- Closes the top of a lift mast and carries its upper chain wheel.
- Datum: top of the mast's support collar; X rearward, Y from the centreline.
- Collar: M8 threads at X −14 and 42, Y ±132; open between Y ±80. The mast's outer sheets end at Z 8, with room inside from X −51 and to Y ±173.
- Chain wheel: hangs on two M8 screws at X 28 and 52, Y 0. Peak pull 2,700 N.
- Lifting boss, 30 across, at X 80: 1,230 N upward.
- Rear cover: inner face at X 179, M6 screws at Y ±70, Z −24; brushes beside it from Y ±172.5.
- Rubber stops, M8 studs: X 131, Y ±119. Light frame, M5: X 0 and 105, Y ±163. Lamp, M10 × 1: X 0, Y −48.
- 150 yearly.

The chain's pull bends the plate across the collar's 160 mm opening: 2,700 × 160 / 4 = 108 Nm. I count only a strip 100 wide, less two 9 mm holes. At 8 mm thickness it sees 123 MPa; at 5 mm it would see 316, beyond S235's yield. Eight also brings the top flush with the mast's sheets and leaves enough depth to tap the plate itself.

The rear edge is folded down by 46 mm at X 179, so the rear cover screws straight to it and no separate lug is needed. The bend has a 12 mm inner radius. Behind X 148 the plate narrows to Y ±169.5, which leaves 3 mm to the brushes.

Laser cutting places all the holes in one blank. Six are plain 9 mm; the rest are tapped.

CAD program (CadQuery, mm):

```python
"""Mast head. Closes the top of the mast, carries the top sprocket, and holds the rear cover by its flange.

Z counts from the floor here: the collar's top, the brief's datum, lies at Z 2416. X and Y are as in the brief."""

import cadquery as cq

PANEL_T = 2
BASE_T = 8
CLEAR = {3: 3.4, 4: 4.5, 5: 5.5, 6: 6.6, 8: 9, 10: 11, 12: 13.5}  # clearance holes, ISO 273
SIDES = (-1, 1)
MAST_T = 3
MAST_Y = 176
MAST_REAR_X = 145
DECK_Z = 346
FOOT_Z = DECK_Z + BASE_T
MAST_TOP_Z = 2424
MAST_TOP_X = -54
COVER_X = 181
GUIDE_Y = (135, MAST_Y - MAST_T)
HEAD_SCREWS = [(x, s * 132) for x in (-14, 42) for s in SIDES]
BAND_SCREWS = [(x, s * (MAST_Y - 13)) for x in (0, 105) for s in SIDES]
COVER_SCREWS = [(s * 70, z) for z in (FOOT_Z + 32, MAST_TOP_Z - 32) for s in SIDES]
BEACON_AT, LIFT_BUFFER = (0, -48), (131, 119)
CHAIN_X = 40
TENSION_X = (CHAIN_X - 12, CHAIN_X + 12)


def both_sides(half):
    """An outline from its half at positive v."""
    return half + [(u, -v) for u, v in half[::-1]]


x0, x1, y, z = MAST_TOP_X + MAST_T + 1, COVER_X - PANEL_T, GUIDE_Y[1] - 0.5, MAST_TOP_Z
rear = y - 3
step_x = MAST_REAR_X + 3
bend = 12 + BASE_T  # outer radius of the bend

# Plate over the mast
top = both_sides([(x0, y - 4), (x0 + 4, y), (MAST_REAR_X, y), (step_x, rear)])
plate = cq.Workplane("XY", origin=(0, 0, z)).polyline(top).close().extrude(-BASE_T)

# Rear of the plate, bent down into the cover's flange
flange = (
    cq.Workplane("XZ")
    .moveTo(step_x, z)
    .lineTo(x1 - bend, z)
    .tangentArcPoint((x1, z - bend), relative=False)
    .lineTo(x1, z - 46)
    .lineTo(x1 - BASE_T, z - 46)
    .lineTo(x1 - BASE_T, z - bend)
    .tangentArcPoint((x1 - bend, z - BASE_T), relative=False)
    .lineTo(step_x, z - BASE_T)
    .close()
    .extrude(rear, both=True)
)
part = plate.union(flange)

for d, points in (
    (CLEAR[8], HEAD_SCREWS + [(x, 0) for x in TENSION_X]),
    (8, [(LIFT_BUFFER[0], s * LIFT_BUFFER[1]) for s in SIDES]),
    (5, BAND_SCREWS),
    (10, [BEACON_AT]),
):
    part = part.faces(">Z").workplane(origin=(0, 0, z)).pushPoints(points).hole(d)
part = part.faces(">X").workplane(origin=(x1, 0, 0)).pushPoints(COVER_SCREWS[2:]).hole(6)

result = part
```
